Behind a robot's elbow, inside a round shroud 232 mm across, two cable couplers and three outlets for the gripper need a common holder; 300 a year. It is screwed to the shroud's flat end wall by two M5 screws 44 mm apart. The shroud's axis lies 78 mm from the line through them and 28 mm to one side of their middle. Each coupler is 20 mm wide and 56 mm long, with two M3 screws 27 mm apart and ears 35 mm over all. The outlets are a signal socket with an M20 × 1.5 thread and a 27 mm hexagon, and two air unions with M12 × 1.5 threads and 17 mm hexagons. Fitters reach in from the shroud's open rear and push plugs in by hand, with up to 100 N.

All five fittings should stay within reach of the open rear, so I put them on the upright of an angle: 4 mm S355, laser-cut, bent once and powder-coated. The foot is 86 × 32 mm, and its outer corner stays about 4.5 mm inside the shroud.

The couplers sit side by side, 46 mm apart and 64 mm above the wall. The outlets stand in a column on a tab beside them, at 52, 73 and 101 mm. The socket's hexagon is 31.2 mm across its corners and a union's 19.6, so they need 25.4 mm between centres and get 28. The upright is 100 mm high behind the couplers, and only the tab rises to 120 mm.

A push of 100 N at the socket bends the foot's line with 100 × 101/(86 × 4²/6) = 44 MPa. All threads are cut in the sheet, so no nut has to be held inside the shroud.

CAD program (build123d, mm):

```python
"""Plug bracket."""

import math
from typing import NamedTuple
from build123d import *

PITCH = {3: 0.5, 4: 0.7, 5: 0.8, 6: 1, 8: 1.25, 10: 1.5, 12: 1.75, 16: 2, 20: 2.5}
TAP_DRILL = {3: 2.5, 4: 3.3, 5: 4.2, 6: 5, 8: 6.8, 10: 8.5, 12: 10.2, 16: 14, 20: 17.5}
CLEARANCE = {3: 3.4, 4: 4.5, 5: 5.5, 6: 6.6, 8: 9, 10: 11, 12: 13.5, 16: 17.5}
COUNTERBORE = {3: 6.5, 4: 8, 5: 10, 6: 11, 8: 15, 10: 18, 12: 20, 16: 26}


class Holes(NamedTuple):
    """Like holes along the z of a plane, at full diameter from level start to level end."""

    at: Plane
    points: tuple
    start: float
    end: float
    d: float
    kind: str = "drill"  # drill, tap or ream
    sink: tuple = ()  # counterbore: diameter and depth
    fine: float = 0  # pitch of a fine thread

    @property
    def way(self):
        return 1 if self.end > self.start else -1

    @property
    def pitch(self):
        return self.fine or PITCH[self.d]

    @property
    def drill(self):
        if self.kind == "tap":
            return self.d - self.fine if self.fine else TAP_DRILL[self.d]
        return self.d - (0.2 if self.d <= 13 else 0.5) if self.kind == "ream" else self.d

    @property
    def depth(self):
        return abs(self.end - self.start)

    @property
    def drill_depth(self):
        return self.depth + (2 * self.pitch if self.kind == "tap" else 1 if self.kind == "ream" else 0)


class Bolts(NamedTuple):
    """Like screws along the z of a plane: the heads bear at level seat, and the thread is entered at level face."""

    at: Plane
    points: tuple
    d: int
    seat: float
    face: float
    length: int
    standard: str = "ISO4762"
    sunk: float = 0  # depth of the counterbore

    @property
    def way(self):
        return 1 if self.face > self.seat else -1

    @property
    def own(self):
        """The same screws in the coordinates of the piece that lies on their plane."""
        return self._replace(at=Plane.XY)

    @property
    def clear(self):
        sink = (COUNTERBORE[self.d], self.sunk) if self.sunk else ()
        return Holes(self.at, self.points, self.seat - self.way * self.sunk, self.face + self.way, CLEARANCE[self.d], sink=sink)

    @property
    def tapped(self):
        return Holes(self.at, self.points, self.face, self.seat + self.way * (self.length + 2 * PITCH[self.d]), self.d, "tap")

    def tapped_through(self, wall):
        return self.tapped._replace(end=self.face + self.way * (wall + 2.5 * PITCH[self.d]))

    @property
    def places(self):
        return [self.at.location * Pos(x, y, self.seat) * Rot(180 * (self.way > 0), 0, 0) for x, y in self.points]


def polar(radius, angle, x=0, y=0):
    return x + radius * math.cos(math.radians(angle)), y + radius * math.sin(math.radians(angle))


def pair(pitch, x=0, y=0):
    return (x - pitch / 2, y), (x + pitch / 2, y)


def plane(origin, x, z):
    return Plane(origin=origin, x_dir=x, z_dir=z)


NX = (-1, 0, 0)
PY = (0, 1, 0)
NY = (0, -1, 0)
PZ = (0, 0, 1)
J4_OFFSET = 210
STOCK = 3  # on cast faces that are machined
PANEL_THICK = 4
USER_SOCKET = Holes(Plane.XY, ((48, -28),), PANEL_THICK, -4, 20, "tap", fine=1.5)
AIR_UNIONS = Holes(Plane.XY, pair(32, 102, -28), PANEL_THICK, -4, 12, "tap", fine=1.5)
SHEET = 4
J4_MOTOR_SEAT = 118
PLUG_BRACKET = plane((J4_MOTOR_SEAT - STOCK, J4_OFFSET + 28, 56), NY, NX)
PLUG_BRACKET_FOOT, PLUG_BRACKET_TOP, PLUG_BRACKET_TAB = (86, 32), 120, (77, 38)  # the tab carries the user outlets: its edge, and where it begins
USER_OUTLET = USER_SOCKET._replace(at=plane((0, 0, 0), PZ, PY), points=((101, 58),))
AIR_OUTLETS = AIR_UNIONS._replace(at=USER_OUTLET.at, points=((73, 58), (52, 58)))
COUPLER_SIZE, COUPLER_PITCH, COUPLER_HEIGHT = (20, 56, 18), 46, 64
PLUG_BRACKET_BOLTS = Bolts(PLUG_BRACKET, pair(44, 0, 22), 5, SHEET, 0, 12)
COUPLERS = Plane(PLUG_BRACKET.location * Pos(0, SHEET, COUPLER_HEIGHT) * Rot(-90, 0, 0))
COUPLER_BOLTS = Bolts(COUPLERS, sum((pair(COUPLER_SIZE[0] + 7, x) for x, _ in pair(COUPLER_PITCH)), ()), 3, 3, 0, 6)
CUT = Mode.SUBTRACT


def joined(ends, middles):
    """A face from pairs of points that arcs join (through their middle points), with lines from pair to pair."""
    edges = []
    for (a, b), middle, (following, _) in zip(ends, middles, (*ends[1:], ends[0])):
        if (a - b).length > 1e-6:
            edges.append(Edge.make_three_point_arc(a, middle, b))
        if (b - following).length > 1e-6:
            edges.append(Edge.make_line(b, following))
    face = Face(Wire(edges))
    return face if face.normal_at().Z > 0 else -face


def outline(points):
    """A face through corners (x, y) or (x, y, radius)."""
    spots = [Vector(p[0], p[1]) for p in points]
    ends, middles = [], []
    for k, (here, point) in enumerate(zip(spots, points)):
        back, ahead = (spots[k - 1] - here).normalized(), (spots[(k + 1) % len(spots)] - here).normalized()
        half, radius = math.radians(back.get_angle(ahead)) / 2, point[2] if len(point) > 2 else 0
        ends.append((here + back * (radius / math.tan(half)), here + ahead * (radius / math.tan(half))))
        middles.append(here + (back + ahead).normalized() * (radius / math.sin(half) - radius))
    return joined(ends, middles)


def circle(d, x=0, y=0):
    return Face(Wire.make_circle(d / 2, Plane((x, y, 0))))


def sector(inner, outer, first, last, round_ends=False):
    """A piece of a ring between two angles."""
    a, b, c, d = (Vector(*polar(r, angle)) for r, angle in ((outer, first), (outer, last), (inner, last), (inner, first)))
    arcs = [Edge.make_three_point_arc(p, polar(r, (first + last) / 2), q) for p, r, q in ((a, outer, b), (c, inner, d))]
    if round_ends:
        tips = [polar((outer - inner) / 2, angle + turn, *polar((outer + inner) / 2, angle)) for angle, turn in ((last, 90), (first, -90))]
        caps = [Edge.make_three_point_arc(p, tip, q) for p, tip, q in zip((b, d), tips, (c, a))]
    else:
        caps = [Edge.make_line(b, c), Edge.make_line(d, a)]
    return Face(Wire([arcs[0], caps[0], arcs[1], caps[1]]))


def prism(sketch, start, end, at=Plane.XY, mode=Mode.ADD, draft=0):
    """Extrudes a face, or several, from one level of a plane to another; draft narrows it toward the end."""
    foot, way = at.offset(start), at.z_dir * math.copysign(1, end - start)
    faces = [foot * face for face in (sketch if isinstance(sketch, list) else [sketch])]
    if not draft:
        return extrude(faces, amount=abs(end - start), dir=way, mode=mode)
    solids = [Solid.extrude(face, way * abs(end - start)) for face in faces]
    return add([s.draft([f for f in s.faces() if abs(f.normal_at().dot(way)) < 0.5], Plane(foot.origin, z_dir=way), draft) for s in solids], mode=mode)


def drill(*groups):
    """Cuts groups of Holes, each with its drill's point."""
    cutters = []
    for holes in groups:
        r, tip, mouth = holes.d / 2, holes.drill / 2, holes.sink[0] / 2 if holes.sink else holes.d / 2
        steps = [(0, -STOCK), (mouth, -STOCK)]
        steps += [(mouth, holes.sink[1]), (r, holes.sink[1])] if holes.sink else []
        steps += {"tap": [(r, holes.depth), (tip, holes.depth)], "ream": [(r, holes.drill_depth)]}.get(holes.kind, [])
        steps += [(tip, holes.drill_depth), (0, holes.drill_depth + 0.6 * tip)]
        cutter = Solid.revolve(Plane.XZ * outline([(x, holes.start + holes.way * z) for x, z in steps]), 360, Axis.Z)
        cutters += [cutter.moved(holes.at.location * Pos(*p)) for p in holes.points]
    add(cutters, mode=CUT)


def clearances(*bolts):
    return [circle(CLEARANCE[b.d], *p) for b in bolts for p in b.points]


class Angle(NamedTuple):
    """A bracket with one bend: the foot lies on z = 0 toward +y, the upright stands on y = 0."""

    thickness: float
    foot: tuple  # width, length
    upright: tuple  # its corners (x, z, radius) above the bend, from +x to -x
    bolts: Bolts
    tapped: tuple = ()  # in the upright: (x, z)
    thread: int = 0
    ports: tuple = ()
    plan: tuple = ()  # corners of a foot that is wider than the bend, from -x to +x

    @property
    def radius(self):
        return 1.25 * self.thickness

    @property
    def foot_corners(self):
        return self.plan or ((-self.foot[0] / 2, self.foot[1], 4), (self.foot[0] / 2, self.foot[1], 4))

    @property
    def holes(self):
        return (Holes(Plane.XZ, self.tapped, 0, -self.thickness - 2.5 * PITCH[self.thread], self.thread, "tap"), *self.ports) if self.tapped else ()


def plug_bracket_angle():
    half, (edge, start) = PLUG_BRACKET_FOOT[0] / 2, PLUG_BRACKET_TAB
    upright = ((half, start, 3), (edge, start, 6), (edge, PLUG_BRACKET_TOP, 8), (half - 3, PLUG_BRACKET_TOP, 8), (half - 12, PLUG_BRACKET_TOP - 20, 8), (-half, PLUG_BRACKET_TOP - 20, 8))
    return Angle(SHEET, PLUG_BRACKET_FOOT, upright, PLUG_BRACKET_BOLTS, tuple((x, COUPLER_HEIGHT) for x, _ in COUPLER_BOLTS.points), 3, (USER_OUTLET, AIR_OUTLETS))


angle = plug_bracket_angle()

t, half, bend = angle.thickness, angle.foot[0] / 2, angle.radius + angle.thickness
with BuildPart() as part:
    prism(outline([*angle.foot_corners, (half, bend), (-half, bend)]), 0, t)
    prism(Pos(bend, bend) * sector(angle.radius, bend, 180, 270), -half, half, Plane.YZ)
    prism(outline([(half, bend), *angle.upright, (-half, bend)]), 0, -t, Plane.XZ)
    prism(clearances(angle.bolts), 0, t, mode=CUT)
    if angle.holes:
        drill(*angle.holes)

result = part.part
```
